This wheel drives a solar toy car and, in another build of the same kit, carries windmill blades. Measure from its axis and its inner face, outward, in mm.

1. It sits on a round plastic peg, 3.0 across, 4.8 long, rounded at the end, against a flange at 0.
2. A child pushes it on and pulls it off with about 15 N. The peg itself is held with 30 N and must not come along.
3. The axle is 9.5 above the floor.
4. Blades: three seats 120 degrees apart, each 72 degrees wide, 2.2 deep from the inner face and open through the rim, with a 1.6 pin at 5.6 radius in its middle and, in line with the pin, a nick through the rim, 1 wide and 0.8 deeper than the seat.
5. The car must run smoothly in spite of the seats.
6. Load 3.85 N; drive force up to 20 mN.
7. The outer end stays within 7.8 of the inner face, as the car may be 54 wide and the inner face is 19.2 from its middle.

The kit has two, so 600,000 are needed a year.

Blade seats that break through the rim would make the wheel bump. The tread is therefore crowned: it is full size, 9.5 mm in radius, on an unbroken band 3.6 mm from the inner face, while the notched edge falls away to 0.12 mm lower. The notches never touch a flat floor.

The peg's hole is 3.1 mm wide. Three crush ribs reach in to 2.9 mm and begin 1.3 mm inside, so the wheel is already straight on the peg when they bite. They also absorb moulding scatter, which a plain press fit would turn into a wheel that is stuck or loose.

ABS is tough enough for repeated fitting, and moulding forms hub, pins and notches in one shot. The rim is 1.0 to 1.3 mm thick, and three ribs of 0.9 mm tie it to the 5 mm hub. Three openings pierce the face. With its dome the wheel is 7.2 mm wide. A pin gate on the dome keeps the tread clean and round.

The model, in FreeCAD:

```python
"""Rear wheel."""

import math
import FreeCAD as App
import Part
from FreeCAD import Vector

DRAFT = 1
PEG_PLAY, CRUSH, CREST = 0.1, 0.1, 0.02  # clearance and the ribs' interference, both on the diameter, and the width of a rib's crest
WHEEL_LEAD = 1.3  # the ribs begin this far inside a rear wheel's hub
REAR_R = 9.5
REAR_W = 6.5
SPOKES = 3
REAR_OPENINGS = (4.1, 7.6, 3.1)
NOTCH_ARC, NOTCH_DEPTH, NOTCH_AT = 72, 2.2, 40  # seats of the windmill's blades in the rear wheel
NICK_W, NICK_DEPTH = 1, 0.8  # in the middle of each seat
CROWN_Z, CROWN = 3.6, 0.12  # the rear wheel rolls on its unbroken band, which stands this much above the notched edge
PEG_D = 3


def polar(r, angle):
    return r * math.cos(math.radians(angle)), r * math.sin(math.radians(angle))


def prism(height, *corners):
    """A polygon on z = 0, extruded upward."""
    points = [Vector(x, y, 0) for x, y in corners]
    return Part.Face(Part.makePolygon(points + points[:1])).extrude(Vector(0, 0, height))


def turned(*corners):
    """A polygon of (radius, z) corners, revolved about the Z axis."""
    points = [Vector(x, 0, z) for x, z in corners]
    return Part.Face(Part.makePolygon(points + points[:1])).revolve(Vector(0, 0, 0), Vector(0, 0, 1), 360)


def around(shape, count, start=0):
    """Copies of a shape, evenly spaced about the Z axis."""
    return [shape.rotated(Vector(0, 0, 0), Vector(0, 0, 1), start + i * 360 / count) for i in range(count)]


def crush_rib(r, length, height=0.3):
    """A crush rib with flanks of 30 degrees; its crest lies at x = r, and its foot toward +x."""
    foot = CREST / 2 + height * math.tan(math.radians(30))
    return prism(length, (r, -CREST / 2), (r + height, -foot), (r + height, foot), (r, CREST / 2))


def peg_socket(d, depth, lead):
    """The room of a socket for a round peg of diameter d, from its mouth on z = 0 upward, with three crush ribs that rise behind a lead-in."""
    bore, crest = (d + PEG_PLAY) / 2, (d - CRUSH) / 2
    room = Part.makeCylinder(bore, depth).cut(around(crush_rib(crest - CREST / 4, depth), 3))
    core = turned((0, 0), (bore + 0.15, 0), (bore, 0.15), (bore, lead - 0.1), (crest, lead), (crest, depth), (0, depth))  # lead-in and crests
    return room.fuse(core).removeSplitter()


def opening_outline(r0, r1, width, z, inset):
    """The rounded outline of an opening at height z, moved inward by inset."""
    inner, outer = 0.4, width / 2 - 0.1
    arcs = []
    for x, y, radius, start in (
        (r0 + inner, -width / 2 + inner, inner, 180),
        (r1 - outer, -width / 2 + outer, outer, 270),
        (r1 - outer, width / 2 - outer, outer, 0),
        (r0 + inner, width / 2 - inner, inner, 90),
    ):
        points = [Vector(x, y, z) + Vector(*polar(radius - inset, start + turn), 0) for turn in (0, 45, 90)]
        arcs.append(Part.Arc(*points))
    edges = []
    for arc, following in zip(arcs, arcs[1:] + arcs[:1]):
        edges += [arc.toShape(), Part.LineSegment(arc.EndPoint, following.StartPoint).toShape()]
    return Part.Wire(edges)


def wheel_openings(r0, r1, width, top):
    """Three openings, round at their outer ends, through the groove."""
    depth = 3.2
    upper = opening_outline(r0, r1, width, top + 0.4, 0)
    lower = opening_outline(r0, r1, width, top + 0.4 - depth, depth * math.tan(math.radians(DRAFT)))
    return around(Part.makeLoft([upper, lower], True, True), SPOKES)


def blade_notches():
    a, b = NOTCH_AT - NOTCH_ARC / 2, NOTCH_AT + NOTCH_ARC / 2
    seat = prism(NOTCH_DEPTH, polar(REAR_R - 2, a), polar(REAR_R + 3, a), polar(REAR_R + 3, b), polar(REAR_R - 2, b), polar(REAR_R - 2, NOTCH_AT))
    nick = Part.makeBox(4, NICK_W, NOTCH_DEPTH + NICK_DEPTH, Vector(REAR_R - 2, -NICK_W / 2, 0))
    return around(seat, SPOKES) + around(nick, SPOKES, NOTCH_AT)


r, w, hub = REAR_R, REAR_W, PEG_D / 2 + 1


def arc(*points):
    return Part.Arc(*[Vector(x, 0, z) for x, z in points]).toShape()


corners = [(0, w + 0.7), (0, hub - 0.7), (hub - 0.7, 0), (hub, 0), (hub + 0.1, w - 0.9), (4.9, w - 2.5), (6.4, w - 2.5), (7.2, w - 1.1), (r - 1.3, w - 1.3), (r - 1.15, 0), (r - CROWN, 0), (r, CROWN_Z), (r - 0.04, w - 1.6)]
edges = Part.makePolygon([Vector(x, 0, z) for x, z in corners]).Edges
edges.append(arc((r - 0.04, w - 1.6), (r - 0.55, w - 0.47), (r - 1.7, w)))
edges.append(Part.makeLine(Vector(r - 1.7, 0, w), Vector(7.1, 0, w)))
edges.append(arc((7.1, w), (6.4, w - 0.3), (5.9, w - 1.4)))
edges.append(Part.makeLine(Vector(5.9, 0, w - 1.4), Vector(5.3, 0, w - 1.4)))
# the domed middle, level at the axis
dome_r = (5.3**2 + 2.1**2) / (2 * 2.1)
half = math.atan2(2.1, 5.3)
edges.append(arc((5.3, w - 1.4), (dome_r * math.sin(half), w + 0.7 - dome_r * (1 - math.cos(half))), (0, w + 0.7)))
wheel = Part.Face(Part.Wire(edges)).revolve(Vector(0, 0, 0), Vector(0, 0, 1), 360)

# ribs, and the pins and notches that take the windmill's blades
rib_length = r - hub - 0.6
rib = Part.makeBox(rib_length, 0.9, w - NOTCH_DEPTH - 0.5, Vector((r + hub - 1) / 2 - rib_length / 2, -0.45, NOTCH_DEPTH))
room = turned((0, 0), (r - 0.5, 0), (r - 0.5, w - 2), (r - 1.6, w - 0.6), (7, w - 0.6), (6.1, w - 2), (5, w - 2), (2.4, w - 0.4), (0, w - 0.4))
ribs = around(rib.common(room), SPOKES, NOTCH_AT + 42)
pins = around(Part.makeCylinder(0.8, w - 3.4, Vector(5.6, 0, 1.2)), SPOKES, NOTCH_AT)
wheel = wheel.fuse(ribs + pins).removeSplitter()
wheel = wheel.cut(blade_notches() + wheel_openings(*REAR_OPENINGS, w))
wheel = wheel.cut(peg_socket(PEG_D, w - 0.8, WHEEL_LEAD))

result = wheel.removeSplitter()
Part.show(result)
```
